The turning dial of a hand compass needs steady friction, so that a set bearing stays. A spring between the dial's lower flange and the plate gives it.

Take the flange's upper face as z = 0, on the dial's axis. The plate's lip lies at z = 0.8 mm. Inside is the dial's journal, Ø49.8, with an R0.2 fillet at its foot; outside is a wall of Ø55.2. The flange is Ø52.5.

Push the two faces apart with 2 to 4 N, evenly round the dial. Either face may slip on the spring for the compass's whole life. The magnetic needle swings 17 mm from the axis, so nothing here may attract it. Expect damp and grit, −20 to +50 °C. We need 50,000 a year.

With only 0.8 mm of height and a narrow ring of room, a flat wave washer fits best. Phosphor bronze is springy, resists damp and leaves the needle alone.

The ring is 52.5 outside and 50.2 inside, which just clears the journal's fillet when centred. It is blanked from 0.2 mm strip and has six waves. From a free height of 1.4 mm it is squeezed 0.6 mm, which gives about 2.5 N at 185 MPa. Strip of 0.3 mm would push 3.4 times as hard, over 8 N.

Smooth waves this shallow strain the strip only about 0.4%, which is elastic, so they would spring back flat. I therefore put the bend in tight creases of 1 mm radius, where the strain is 0.2 / 2 = 10%, with straight flanks between. The die closes at 1.7 mm overall, the height drawn, and the ring relaxes to 1.4.

The part in CadQuery (millimetres):

```python
"""Wave spring. Its underside lies at z = 0, on the dial's flange. Drawn as high as it is formed, so it reaches 0.9 mm into the plate's lip, which squeezes it."""

from math import cos, degrees, radians, sin
import cadquery as cq

WAVE_D, WAVE_BORE, WAVE_T, WAVES, CREASE_R = 52.5, 50.2, 0.2, 6, 1
WAVE_FORMED = 1.7


def polar(radius, angle, z):
    return cq.Vector(radius * cos(radians(angle)), radius * sin(radians(angle)), z)


def wave_form(thickness):
    """The shape of the spring and its dies, on a wider ring: straight flanks between creases that are tight enough to stay."""
    step, rise, mean = 180 / WAVES, WAVE_FORMED - WAVE_T, (WAVE_D + WAVE_BORE) / 4
    slope = rise / (mean * radians(step))
    half, sag = degrees(CREASE_R * slope / mean), CREASE_R * slope**2 / 2
    course = [(i * step + a, rise - z if i % 2 else z) for i in range(2 * WAVES + 1)
              for a, z in ((-half, sag), (0, 0), (half, sag), (step / 2, rise / 2))]
    form = cq.Workplane()
    for i in range(0, 8 * WAVES, 2):
        rims = [cq.Edge.makeThreePointArc(*[polar(r, a, z) for a, z in course[i:i + 3]]) for r in (0.9 * mean, 1.1 * mean)]
        form = form.union(cq.Solid.extrudeLinear(cq.Face.makeRuledSurface(*rims), cq.Vector(0, 0, thickness)))
    return form


result = (
    cq.Workplane()
    .circle(WAVE_D / 2)
    .circle(WAVE_BORE / 2)
    .extrude(WAVE_FORMED)
    .intersect(wave_form(WAVE_T))
)
```
